A servo motor of about 11 kg hangs on this plate, which is screwed to a machine from the motor's side. Origin is the shaft's axis on the motor's flange face, y up.

- Motor: spigot 95 j6, 3 mm long; four M8 bolts on a 115 mm circle at 45 degrees, put in from behind through an 8 mm flange.
- Machine: M8 socket screws at x = ±62.5, y = -86.5 and 132.5.
- The machine needs a 50 mm opening centred at y = 77.5.
- A pulley 45 mm across passes through at the shaft. Its toothed face begins 16 mm in front of the flange face, and the plate must end before that.

The belt pulls upward with 1200 N, 33 mm in front of the flange face, and the motor's peak torque is 26 N m. Oil mist is present. Quantity: 3,000 a year.

It is a flat piece with holes, so I cut it by laser from S235 plate, leaving stock in the two large bores, and then machine what must fit. Steel takes the motor's M8 threads directly, and blackening with the machine's oil is protection enough.

- It is 15 mm thick: deep enough for M8 threads and for sinking the machine's screw heads by 9 mm with 6 left under them. It ends 1 mm before the pulley's teeth.
- The outline is 146 x 240, which puts each machine hole 10.5 mm from the edges.
- The motor's seat is bored to 95.08, an easy slip fit over the spigot. It goes right through, so the pulley passes and the shaft can be reached from the front.
- The 50 mm opening leaves a bridge of 5 mm to that bore, with continuous plate on both sides of it.
- The bores are chamfered on both faces.

CAD program (FreeCAD, mm):

```python
"""Mounting plate. The motor sits on z = 0."""

import math
import FreeCAD as App
import Part
from FreeCAD import Vector

AXIS_Z = 97  # shaft above the plate's lower edge
LEAD = 0.5  # lead-in chamfers
CLEAR = {2: 2.4, 2.5: 2.9, 3: 3.4, 4: 4.5, 5: 5.5, 6: 6.6, 8: 9}  # clearance holes
SPIGOT_D = 95
BOLT_CIRCLE = 115
PLATE_W, PLATE_H, PLATE_T, PLATE_R, PLATE_EDGE = 146, 240, 15, 8, 1
PLATE_BORE, PLATE_BORE_Y = 50, 77.5
PLATE_PLAY = 0.08  # the seat is so much wider than the flange's spigot, E7
PLATE_HOLE_INSET, PLATE_SINK_D, PLATE_SINK = 10.5, 15, 9  # for M8 socket screws of the machine


def polar(r, degrees):
    return r * math.cos(math.radians(degrees)), r * math.sin(math.radians(degrees))


def bore_holes(part, points, d, depth):
    """Holes into the part, down from z = 0."""
    return part.cut([Part.makeCylinder(d / 2, depth, Vector(x, y, 0), Vector(0, 0, -1)) for x, y in points])


BOLTS = [polar(BOLT_CIRCLE / 2, 45 + 90 * k) for k in range(4)]
PLATE_HOLES = [(side * (PLATE_W / 2 - PLATE_HOLE_INSET), y - AXIS_Z) for side in (-1, 1) for y in (PLATE_HOLE_INSET, PLATE_H - PLATE_HOLE_INSET)]
PLATE_BORES = [(SPIGOT_D + PLATE_PLAY, (0, 0)), (PLATE_BORE, (0, PLATE_BORE_Y))]

plate = Part.makeBox(PLATE_W, PLATE_H, PLATE_T, Vector(-PLATE_W / 2, -AXIS_Z, -PLATE_T))
plate = plate.makeFillet(PLATE_R, [e for e in plate.Edges if e.BoundBox.ZLength > PLATE_T / 2])
plate = plate.makeChamfer(PLATE_EDGE, [e for e in plate.Edges if e.BoundBox.ZLength < PLATE_T / 2])
for d, centre in PLATE_BORES:
    plate = bore_holes(plate, [centre], d, PLATE_T)
# the rims of the bores are the only full circles so far
plate = plate.makeChamfer(LEAD, [e for e in plate.Edges if len(e.Vertexes) == 1])
plate = bore_holes(plate, PLATE_HOLES, CLEAR[8], PLATE_T)
plate = bore_holes(plate, PLATE_HOLES, PLATE_SINK_D, PLATE_SINK)
plate = bore_holes(plate, BOLTS, 8, PLATE_T)

result = plate
Part.show(result)
```
